Outer half of a toy robot's right arm; an inner half closes it on a flat seam. x runs from the shoulder axis along the upper arm, z outward from the seam.

- The elbow is at x 16, where the forearm bends up by 27 degrees. The wrist's face is 12 mm further on.
- The inner half carries the shoulder joint. A 2.3 mm screw comes through it along the shoulder axis; its tip ends at z 0.2, and the inner half can seat a post at z -6.3. At the elbow it has a hole 5.4 mm deep, which tapers from 1.9 mm at the seam to 1.8 at its floor.
- A claw turns in the wrist: stem 5 mm, reaching 7.8 behind the wrist's face, with a 7.5 mm flange and a rubber ring of 1.5 mm cord in front of it. Half of its seat is here.
- The arm takes 0.34 N m at the shoulder.
- 100,000 a year.

Split along its length, the arm traps the claw's stem as it closes, and each half lifts straight out of a mould. ABS bonds along the seam and suits injection moulding.

The upper arm is the weak section. Closed, it is a 7.5 mm tube with 1.4 mm walls and a modulus of 35 mm³, so 340 N mm gives about 10 MPa. It blends into a 16.3 mm ball at the shoulder.

From the ball a 4.6 mm post crosses the seam to z -6.3. The screw runs 6.5 mm into it and pulls both halves together. At the elbow a 1.8 mm peg lines them up.

The stem runs in two half bores of 5.2 mm, one in the wrist's wall and one in a bulkhead about 6 mm behind it, so the claw can't wobble far. A ramp and a chamfer at the wrist's bore let the shell ride up on the rubber ring as it closes.

The model, in CadQuery:

```python
"""Right arm outer."""

from math import radians, sin, sqrt, tan
import cadquery as cq

RIB = 1.1
DRAFT = 0.5  # ribs, bosses and bores
PILOT = 1.8
BOSS = 4.6
RING_CORD = 1.5
RING_LEAD, RING_RAMP = 0.35, 2  # chamfer and ramp with which a shell rides up on a ring as it closes
BALL_D = 16.3
UPPER_ARM, UPPER_D, UPPER_BLEND, ELBOW_BEND = 16, 7.5, 2.5, 27
FOREARM, FOREARM_D, WRIST_D, ARM_WALL = 12, 13.6, 12.6, 1.4
BALL_FLAT, DISC_D, DISC_H = 5.8, 8.5, 1.2
STEM_D = 5


def slope(angle):
    return tan(radians(angle))


ELBOW = cq.Location((UPPER_ARM, 0, 0), (0, 0, 1), ELBOW_BEND)


def round_corner(outline, before, corner, after, radius):
    """The outline drawn on to a corner (x, y) and round it, toward the point after."""
    spot = cq.Vector(*corner)
    a, b = (cq.Vector(*before) - spot).normalized(), (cq.Vector(*after) - spot).normalized()
    half = a.getAngle(b) / 2
    leg = radius / tan(half)
    start, end = spot + a * leg, spot + b * leg
    middle = spot + (a + b).normalized() * (radius / sin(half) - radius)
    return outline.lineTo(start.x, start.y).threePointArc((middle.x, middle.y), (end.x, end.y))


def turned(*points):
    """A solid of revolution about z from its section (radius, height)."""
    return cq.Workplane("XZ").polyline(points).close().revolve(360, (0, 0, 0), (0, 1, 0))


def pin(d, start, end, at=(0, 0)):
    """A round boss pointing down: d across at end, wider toward start."""
    length = start - end
    cone = cq.Solid.makeCone(d / 2 + length * slope(DRAFT), d / 2, length, cq.Vector(*at, start), cq.Vector(0, 0, -1))
    return cq.Workplane(obj=cone)


def pilot(mouth, end):
    """A tapping screw's hole with its lead-in."""
    r = PILOT / 2 + 0.04
    return turned((0, mouth), (r + 0.3, mouth), (r, mouth + 0.3), (r - (end - mouth) * slope(DRAFT), end), (0, end))


def ring_lead(d, reach, depth):
    """The lead-in for a friction ring on a wall's inner face z = 0, round a bore that the seam y = 0 halves; the wall lies toward +z."""
    ramp = (
        cq.Workplane("YZ", origin=(-reach, 0, 0))
        .polyline([(-1, -1), (RING_RAMP, -1), (RING_RAMP, -0.1), (0.3, depth), (-1, depth)])
        .close()
        .extrude(2 * reach)
    )
    r = d / 2 + RING_LEAD + 0.2
    return ramp.union(turned((0, -1), (r, -1), (r, -0.2), (d / 2 - 0.1, RING_LEAD + 0.1), (0, RING_LEAD + 0.1)))


def arm_skin(inset=0):
    """The half of an arm toward +z as a solid."""
    r, wrist = FOREARM_D / 2 - inset, FOREARM - inset
    ball, upper, blend = BALL_D / 2 - inset, UPPER_D / 2 - inset, UPPER_BLEND + inset
    # the ball, blended into the upper arm
    reach = ball + blend
    blend_x, blend_y = sqrt(reach**2 - (upper + blend) ** 2), upper + blend
    skin = (
        cq.Workplane("XY")
        .moveTo(UPPER_ARM, 0)
        .lineTo(UPPER_ARM, upper)
        .lineTo(blend_x, upper)
        .tangentArcPoint((blend_x * ball / reach, blend_y * ball / reach), relative=False)
        .threePointArc((0, ball), (-ball, 0))
        .close()
        .revolve(180, (0, 0, 0), (1, 0, 0))
    )
    back, tip = (inset - 6, 0), (wrist + 0.1, 0)
    rim, heel = (wrist, WRIST_D / 2 - inset), (inset - 5.9, r + 0.2)
    section = cq.Workplane(cq.Plane(ELBOW)).moveTo(*back).lineTo(*tip)
    section = section.lineTo(*rim) if inset else round_corner(section, tip, rim, heel, 0.4)
    section = round_corner(section, rim, heel, back, 5.6 - inset)
    return skin.union(section.close().revolve(180, (0, 0, 0), (1, 0, 0)))


def wrist_bore():
    bore = cq.Workplane("YZ", origin=(3, 0, 0)).circle((STEM_D + 0.2) / 2).extrude(FOREARM - 2)
    return bore.val().moved(ELBOW)


def arm_half():
    # bulkhead for the claw's stem
    grow = 8 * slope(1)
    bulkhead = (
        cq.Workplane("XZ", origin=(5, 8, 0))
        .polyline([(-RIB / 2, 0), (RIB / 2, 0), (RIB / 2 + grow, 8), (-RIB / 2 - grow, 8)])
        .close()
        .extrude(16)
    )
    inside = cq.Workplane(obj=bulkhead.val().moved(ELBOW)).intersect(arm_skin(ARM_WALL / 2))
    wrist_wall = ELBOW * cq.Location(cq.Plane.named("YZ", (FOREARM - ARM_WALL, 0, 0)))
    lead = ring_lead(STEM_D + 0.2, STEM_D / 2 + RING_CORD + 0.1, 0.5)
    return (
        arm_skin()
        .cut(arm_skin(ARM_WALL))
        .union(inside)
        .cut(cq.Workplane(obj=wrist_bore()))
        .cut(cq.Workplane(obj=lead.val().moved(wrist_wall)))
    )


def make_right_arm_outer():
    ceiling = BALL_D / 2 - ARM_WALL - 0.45
    flat = cq.Workplane("XY", origin=(0, 0, BALL_FLAT - ARM_WALL)).circle(5).extrude(ARM_WALL)
    above = cq.Workplane("XY", origin=(0, 0, BALL_FLAT)).rect(18, 18).extrude(12 - BALL_FLAT)
    foot, edge, top = (DISC_D / 2, BALL_FLAT), (DISC_D / 2, BALL_FLAT + DISC_H), (0, BALL_FLAT + DISC_H + 0.1)
    disc = (
        round_corner(cq.Workplane("XZ").moveTo(0, BALL_FLAT).lineTo(*foot), foot, edge, top, 0.6)
        .lineTo(*top)
        .close()
        .revolve(360, (0, 0, 0), (0, 1, 0))
    )
    return (
        arm_half()
        .union(flat)
        .cut(above)
        .union(disc)
        .union(pin(BOSS, BALL_FLAT - 1, -ceiling))  # post for the arm's screw
        .cut(pilot(-ceiling, BALL_FLAT - 0.3))
        .union(pin(2.6, FOREARM_D / 2 - 1, 0, (UPPER_ARM, 0)))  # peg at the elbow
        .union(cq.Workplane("XY", origin=(UPPER_ARM, 0, 0)).circle(0.9).extrude(-3))
    )


result = make_right_arm_outer()
```
